Two identical levers, one each side, lock a pneumatic toggle clamp. Each joins a lower pivot to a pin 49.6 mm above it and carries 2.32 kN in tension. Below, a 5.5 mm rivet clamps it against the end of a sleeve, 6.4 mm from the clamp's middle plane. Above, a hardened 6.88 mm pin passes through it, beside a link whose outer face is 6.24 mm from the middle. As the lever swings 57 degrees, it passes two rivet heads, 9.5 mm across, that stand out to 8.24 mm from the middle. One stays 35.6 mm from the lower pivot; the other stays 26.7 mm from the pin, and is 23 mm from the lower pivot when the clamp is shut. Grease and weld dust are present. Yearly need: 12,000.

A straight strip would strike the rivet heads. Spacing the whole lever outward would lengthen the pin and bend it more. So the ends stay close in, at 6.4 mm, and the middle is joggled out by 3.1 mm, to 9.5 mm, beyond the heads' 8.24 mm.

The offset has a price. In a section 14.3 × 3.04 mm, 2,320 N × 3.1 mm gives 326 MPa of bending, plus 53 MPa of tension. That is too much for mild steel, so the lever is 16MnCr5, case hardened, which also resists wear at the pin.

It is blanked and joggled in a progressive die, with 4.6 mm bend radii. Sizing both holes in a jig afterwards holds their distance, on which the toggle's lock depends. The holes are 5.6 mm below and 7.0 mm above; beside the larger, 3.65 mm of metal remains each side, at 104 MPa.

CAD program (FreeCAD, mm):

```python
"""Lever."""

import FreeCAD as App
import Part
from FreeCAD import Vector
from math import cos, dist, radians, sin

SHEET = 3.04  # 11 gauge; every pivot keeps end play with strip 0.15 over
LEVER_IN = 6.4
LEVER_PIVOT = (13.6, 19.8)
ROD_PIVOT = (13.0, 69.4)
BRACKET_W = 50.8
LEVER_W, LEVER_R, LEVER_JOG, LEVER_STEP = 14.3, 4.6, 29.0, 3.1
LEVER_LOW, LEVER_TOP = 10.2, 3.8  # flat lengths from each hole to its joggle
SLEEVE_HOLE = 7.0
PIN_HOLE = 5.6
LEVER_L = dist(LEVER_PIVOT, ROD_PIVOT)


def joggle(step, angle, r):
    """The flat between the two bends of an offset, and the length that the offset takes."""
    a, both = radians(angle), 2 * r + SHEET
    flat = (step - both * (1 - cos(a))) / sin(a)
    return flat, both * sin(a) + flat * cos(a)


LEVER_SLANT, LEVER_JOG_L = joggle(LEVER_STEP, LEVER_JOG, LEVER_R)
# the strip starts and ends LEVER_W beyond the holes, and the rounded outline trims it
LEVER_RUN = [LEVER_W + LEVER_LOW, LEVER_JOG, LEVER_SLANT, -LEVER_JOG, LEVER_L - LEVER_LOW - LEVER_TOP - 2 * LEVER_JOG_L,
             -LEVER_JOG, LEVER_SLANT, LEVER_JOG, LEVER_TOP + LEVER_W]


def way(heading):
    """The unit vector along heading in the YZ plane, in degrees from +y towards +z."""
    return Vector(0, cos(radians(heading)), sin(radians(heading)))


def bent(start, heading, run, t, r):
    """The section of a bent strip whose middle line leaves start along heading."""
    sides, ends = [], []
    for side in (1, -1):
        h = heading
        first = start + way(h + 90) * (side * t / 2)
        point = first + way(h) * run[0]
        edges = [Part.LineSegment(first, point).toShape()]
        for angle, flat in zip(run[1::2], run[2::2]):
            radius = r if angle * side > 0 else r + t
            turn = radius if angle > 0 else -radius
            centre = point + way(h + 90) * turn
            middle = centre - way(h + angle / 2 + 90) * turn
            h += angle
            bend_end = centre - way(h + 90) * turn
            edges.append(Part.Arc(point, middle, bend_end).toShape())
            point = bend_end + way(h) * flat
            edges.append(Part.LineSegment(bend_end, point).toShape())
        sides.append(edges)
        ends.append((first, point))
    left, right = sides
    bottom, top = [Part.LineSegment(a, b).toShape() for a, b in zip(*ends)]
    return Part.Face(Part.Wire(left + [top] + right[::-1] + [bottom]))


strip = bent(Vector(-LEVER_W, -LEVER_IN - SHEET / 2, -LEVER_W), 90, LEVER_RUN, SHEET, LEVER_R)
strip = strip.extrude(Vector(2 * LEVER_W, 0, 0))

w, y = LEVER_W / 2, -BRACKET_W
outline = Part.Wire([
    Part.LineSegment(Vector(-w, y, 0), Vector(-w, y, LEVER_L)).toShape(),
    Part.Arc(Vector(-w, y, LEVER_L), Vector(0, y, LEVER_L + w), Vector(w, y, LEVER_L)).toShape(),
    Part.LineSegment(Vector(w, y, LEVER_L), Vector(w, y, 0)).toShape(),
    Part.Arc(Vector(w, y, 0), Vector(0, y, -w), Vector(-w, y, 0)).toShape(),
])
lever = strip.common(Part.Face(outline).extrude(Vector(0, BRACKET_W, 0)))

pin_hole = Part.makeCylinder(PIN_HOLE / 2, BRACKET_W, Vector(0, y, 0), Vector(0, 1, 0))
sleeve_hole = Part.makeCylinder(SLEEVE_HOLE / 2, BRACKET_W, Vector(0, y, LEVER_L), Vector(0, 1, 0))
lever = lever.cut(pin_hole).cut(sleeve_hole)

result = lever.removeSplitter()
Part.show(result)
```
